- Lifting propeller for the two anticlockwise rotors of an 0.83 kg quadcopter.
- Thrust: 2.0 N in hover at about 8,400 rpm, 4.2 N at 12,000 rpm. Motor torque is 0.072 N m, 0.087 at peak.
- Datum: the motor adapter's top face, z = 0, on the rotor's axis. The face is 15.2 mm across, with an M5 shaft and two drive pegs of 1.7 mm, 1.5 mm high, 5.5 mm either side of the axis.
- A cap nut clamps from above. Its flange is 17.5 mm across and bears at z 6.5, and its sleeve, 7.5 mm across, reaches down 4.2 mm.
- The next rotor's axis is 230 mm away, and its disc is the same size. The motor can below is 28 mm across with its top at z -3.
- Outdoor use, 0 to 35 °C, with the odd touch of grass.
- 80,000 a year.

Two blades of 90 mm radius leave 50 mm between neighbouring discs. Hub and blades are one shot of nylon with 30 % glass, stiff enough to hold its twist and tough enough for grass.

The chord grows to 19.5 mm at 40 mm radius and falls toward the tip. The blade flattens from about 21° there to 12° at 78 mm, which keeps the pitch near 100 mm over the outer half. Thickness falls from 2.4 mm at the root to 1 mm at the tip, to save mass where it pulls hardest. A blade of about 2.2 g, centred at 44 mm, pulls with 0.0022 x 1,257² x 0.044 = 150 N at full speed, or about 10 MPa at the root. Lift adds some 25 MPa of bending.

The nut's sleeve enters a counterbore and stops 0.3 mm short of its floor, so the flange does the clamping. Two 1.9 mm holes take the pegs. At peak torque each peg would carry 0.087 / 0.011 = 8 N without any friction.

The model, in build123d:

```python
"""Propeller CCW."""

import math
from build123d import *

HUB_H = 6.5
BLADE_LEVEL = 5
PROP_SHAFT = 5
PROP_PEG_R = 5.5
NUT_SLEEVE = (7.5, 4.2)
BLADE = [(7.8, 3.2, 6.4, 0.2, 0.4, 2.4), (12, 4.2, 9, 0.9, 2.6, 2.3), (18, 6.2, 15, 1.9, 7, 2), (25, 7.5, 18.5, 2.3, 9, 1.8), (40, 8, 19.5, 2.2, 7.4, 1.6),
         (60, 6.5, 16, 1.8, 4.4, 1.4), (78, 4.2, 11.5, 1.5, 2.4, 1.2), (86, 2.4, 8, 1.3, 1.5, 1.1), (90, 0.2, 3.6, 1, 0.65, 1)]


def even(rows, steps, count):
    """Rows at even steps, on curves that pass through the given ones and never overshoot them."""
    rates = [[(v - u) / h for u, v in zip(a, b)] for a, b, h in zip(rows, rows[1:], steps)]
    slopes = [rates[0], *([2 * p * q / (p + q) if p * q > 0 else 0 for p, q in zip(a, b)] for a, b in zip(rates, rates[1:])), rates[-1]]
    out = []
    for i in range(count):
        s, k = i * sum(steps) / (count - 1), 0
        while k < len(steps) - 1 and s > steps[k]:
            s, k = s - steps[k], k + 1
        t, h = s / steps[k], steps[k]
        out.append([(1 + 2 * t) * (1 - t) ** 2 * a + t * (1 - t) ** 2 * h * p + t * t * (3 - 2 * t) * b + t * t * (t - 1) * h * q
                    for a, b, p, q in zip(rows[k], rows[k + 1], slopes[k], slopes[k + 1])])
    return out


def curve(poles):
    """A smooth curve from the first to the last corner of its control polygon."""
    return Edge.make_bspline(poles, [0] * 3 + list(range(len(poles) - 2)) + [len(poles) - 3] * 3, 3)


def turned(outline):
    """The solid of an outline (radius, z) about z."""
    return Solid.revolve(Face(Wire.make_polygon([(r, 0, z) for r, z in outline])), 360, Axis.Z)


def post(d, z0, z1, draft=0.7):
    """A round boss or core pin of diameter d at z0, which narrows toward z1."""
    return turned([(0, z0), (d / 2, z0), (d / 2 - abs(z1 - z0) * math.tan(math.radians(draft)), z1), (0, z1)])


def blade_rows():
    return even(BLADE, [math.sqrt(b[0] - a[0]) for a, b in zip(BLADE, BLADE[1:])], 15)


def camber(row, t, hand):
    """A point on a section's mean line, t of the chord behind the leading edge; hand is 1 for anticlockwise."""
    radius, lead, chord, high, drop, thick = row
    return Vector(radius, hand * (lead - t * chord), BLADE_LEVEL + high - t * drop + 0.14 * (chord - BLADE[0][2]) * t * (1 - t))


hand = 1

sections = []
for row in blade_rows():
    shape = [(1, 0.4), (0.8, 0.2 * row[5] + 0.27), (0.5, 0.5 * row[5]), (0.2, 0.56 * row[5]), (0, 0.2 * row[5] + 0.25)]
    poles = [camber(row, t, hand) + Vector(0, 0, way * half) for way, side in ((1, shape), (-1, shape[::-1])) for t, half in side]
    sections.append(Wire([curve(poles), Edge.make_line(poles[-1], poles[0])]))
blade = Solid.make_loft(sections)
with BuildPart() as prop:
    with BuildSketch(Plane.XZ):
        with BuildLine():
            ThreePointArc((7.4, 0), (7.9, 2), (9.6, 3.5))
            ThreePointArc((9.6, 3.5), (10.2, BLADE_LEVEL), (9.3, HUB_H))
            Polyline((9.3, HUB_H), (NUT_SLEEVE[0] / 2 + 0.12, HUB_H), (NUT_SLEEVE[0] / 2 + 0.06, 2), (PROP_SHAFT / 2 + 0.05, 2), (PROP_SHAFT / 2 + 0.05, 0), (7.4, 0))
        make_face()
    revolve(axis=Axis.Z)
    add([blade, Rot(0, 0, 180) * blade])
    with Locations((0, PROP_PEG_R), (0, -PROP_PEG_R)):  # for the adapter's drive pegs
        add(post(1.9, 0, 1.8, 1), mode=Mode.SUBTRACT)

result = prop.part
```
